The rotor frame of a drone motor has fan ducts that are open at the top. This part closes them, so that air drawn up through the motor leaves only at the rim.

Heights are from the motor's seat. The frame's top is flat at 57.5 mm out to a radius of 41 mm, then falls evenly to 53.9 mm at its 76 mm rim. A shaft flange of 36 mm diameter stands up through the centre to 59.5 mm. The propeller hub, 59 mm wide and 148 mm long along the 0° line, sits at 60 mm. Its four M6 screws pass into the frame on a 22.5 mm radius at 45° and every 90° on. The frame has four M3 threads on a 24 mm radius, at 0° and every 90°.

With the hub off, a fitter must reach four M6 cap screws, heads 10 mm across, on a 35 mm radius at 39, 141, 219 and 321°. The rotor reaches 2,750 rpm and passes 39 N m to the hub. 600 a year.

The hub clamps this cover against the frame, so the middle has to be a flat, solid washer as well as a lid. I turn a dished disc from 6061-T6, working from both sides, and drill it in a jig.

The flat is 2.5 mm thick, filling the height between frame and hub. Outside it the disc follows the frame's slope with about 0.1 mm of air, so it bears on the flat and doesn't rock on the cone. The rim is 2.9 mm thick at the frame's own 76 mm radius.

The centre bore is 36.06 mm and locates on the shaft flange. Four 6.6 mm holes pass the hub's screws. The four M3 screws are countersunk, because the hub sits on top of them.

Four 11 mm holes let the 10 mm screw heads and the driver through. They lie under the hub's outline, so the fitted hub covers them. It doesn't quite close them: a balancing pocket in its underside overlaps each hole by about 11 mm² and runs out over the disc's slope. That is some 45 mm² in all, against about 3,700 mm² of openings at the rim, so the fan loses hardly any air there. Still, air was to leave only at the rim, and this misses it. The screw heads need their holes, so the hub must change: its pockets have to begin 34 mm from the middle of its length, not 30 mm. The holes reach out to 32.7 mm, which leaves at least 1.3 mm of flat hub between hole and pocket.

The model, in FreeCAD:

```python
"""Rotor cover."""

import math
import FreeCAD as App
import Part
from FreeCAD import Vector

CLEAR = {3: 3.4, 4: 4.5, 6: 6.6, 8: 8.4}  # clearance holes by screw
SINK_D = 6.8  # takes the head of ISO 10642 M3
MOTOR_SCREW_R, MOTOR_SCREW_ANGLES, ACCESS_D = 35, (39, 141, 219, 321), 11  # they pass holes in the closed rotor, which the hub then covers
RIM_R = 76
FRAME_TOP = 57.5
VENT_TOP = 54
CROWN_R, COVER_TOP, COVER_RIM = 42, 60, 3
FLANGE_R = 18
COVER_SCREW_R, HUB_SCREW_R = 24, 22.5


def polar(radius, angle):
    return radius * math.cos(math.radians(angle)), radius * math.sin(math.radians(angle))


def circle_of(radius, angles):
    return [polar(radius, angle) for angle in angles]


MOTOR_SCREWS = circle_of(MOTOR_SCREW_R, MOTOR_SCREW_ANGLES)
COVER_SCREWS = circle_of(COVER_SCREW_R, range(0, 360, 90))
HUB_SCREWS = circle_of(HUB_SCREW_R, range(45, 360, 90))


def half_section(points):
    """The face that a turned piece is revolved from: (radius, z) all round."""
    corners = [Vector(r, 0, z) for r, z in points]
    return Part.Face(Part.makePolygon(corners + corners[:1]))


def hole(x, y, radius):
    return Part.makeCylinder(radius, COVER_TOP - FRAME_TOP + 2, Vector(x, y, FRAME_TOP - 1))


COVER_BORE_R = FLANGE_R + 0.03
COVER_UNDER = [(COVER_BORE_R + 0.3, FRAME_TOP), (CROWN_R, FRAME_TOP), (RIM_R - 1, VENT_TOP + 0.1), (RIM_R, VENT_TOP + 0.1)]
COVER_OUTSIDE = [(RIM_R, VENT_TOP + COVER_RIM - 0.6), (RIM_R - 0.6, VENT_TOP + COVER_RIM), (CROWN_R, COVER_TOP), (COVER_BORE_R, COVER_TOP)]

section = half_section(COVER_UNDER + COVER_OUTSIDE + [(COVER_BORE_R, FRAME_TOP + 0.3)])
cover = section.revolve(Vector(0, 0, 0), Vector(0, 0, 1), 360)

for x, y in HUB_SCREWS:
    cover = cover.cut(hole(x, y, CLEAR[6] / 2))
for x, y in MOTOR_SCREWS:
    cover = cover.cut(hole(x, y, ACCESS_D / 2))
sink_depth = (SINK_D - CLEAR[3]) / 2  # 90 degree countersink
for x, y in COVER_SCREWS:
    cover = cover.cut(hole(x, y, CLEAR[3] / 2))
    cover = cover.cut(Part.makeCone(CLEAR[3] / 2, SINK_D / 2, sink_depth, Vector(x, y, COVER_TOP - sink_depth)))

result = cover
Part.show(result)
```
